A wire that holds up a wearable robot arm ends in a tension spring, and the spring has to be anchored to an M5 bolt. Design the anchor. It is clamped on the bolt between two nuts, 8 mm across flats. The spring's end eye is 6 mm outside, of 0.9 mm wire, and must hang freely, because the wire's direction swings through about 75° as the arm moves. The pull is 17 N at rest and never more than the spring's limit of 34 N. The place is dry, but near the wearer's sleeve, so nothing sharp may stick out. The yearly need is two.

The spring's eye is 4.2 mm inside and does not go over an M5 bolt. A small flat tag holds it beside the bolt, where it can swing.

The tag has a 5.5 mm hole for the bolt and a 3 mm hole for the eye, 7 mm apart. The small hole starts 5.5 mm from the bolt axis, outside the nut's corners at 4.6 mm. Its outer rim is 1.5 mm wide, which the eye, 4.2 mm inside, passes round easily.

Stainless sheet 0.91 mm thick is enough. Across the small hole two rims of 1.5 mm remain: 34/(2 × 1.5 × 0.91) = 12 MPa. Bending loads it more, because the swinging wire also pulls along the bolt. At worst all 34 N stand square to the sheet, 5 mm out from where the nut bears, and the tag is 8 mm wide there: 34 × 5/(8 × 0.91²/6) = 154 MPa. Stainless 304 yields at about 205 MPa.

The outline is two arcs, 10 and 6 mm across, joined by tangents, so it has no corners to catch a sleeve. It is laser-cut flat in one pass with both holes, then tumbled to take the burr off the edge that the spring wire rubs on. Stainless needs no coating, which the eye would wear through.

CAD program (build123d, mm):

```python
"""Spring tag."""

import math
from build123d import *

CLEAR = {2: 2.2, 2.5: 2.8, 3: 3.4, 4: 4.5, 5: 5.5}  # clearance holes
TAG_T = 0.91
TAG_D = 10
TAG_END_D = 6
TAG_L = 7
TAG_HOLE = 3
SIDES = (-1, 1)  # near and far; below and above


def polar(start, angle, along, across=0):
    a = math.radians(angle)
    return (start[0] + along * math.cos(a) - across * math.sin(a), start[1] + along * math.sin(a) + across * math.cos(a))


with BuildPart() as tag:
    with BuildSketch():
        with BuildLine():
            slope = math.degrees(math.acos((TAG_D - TAG_END_D) / 2 / TAG_L))
            big, small = ([polar((x, 0), side * slope, d / 2) for side in SIDES] for x, d in ((0, TAG_D), (TAG_L, TAG_END_D)))
            ThreePointArc(big[0], (-TAG_D / 2, 0), big[1])
            ThreePointArc(small[0], (TAG_L + TAG_END_D / 2, 0), small[1])
            for ends in zip(big, small):
                Line(*ends)
        make_face()
    extrude(amount=TAG_T)
    Hole(CLEAR[5] / 2)
    with Locations((TAG_L, 0)):
        Hole(TAG_HOLE / 2)

result = tag.part
```
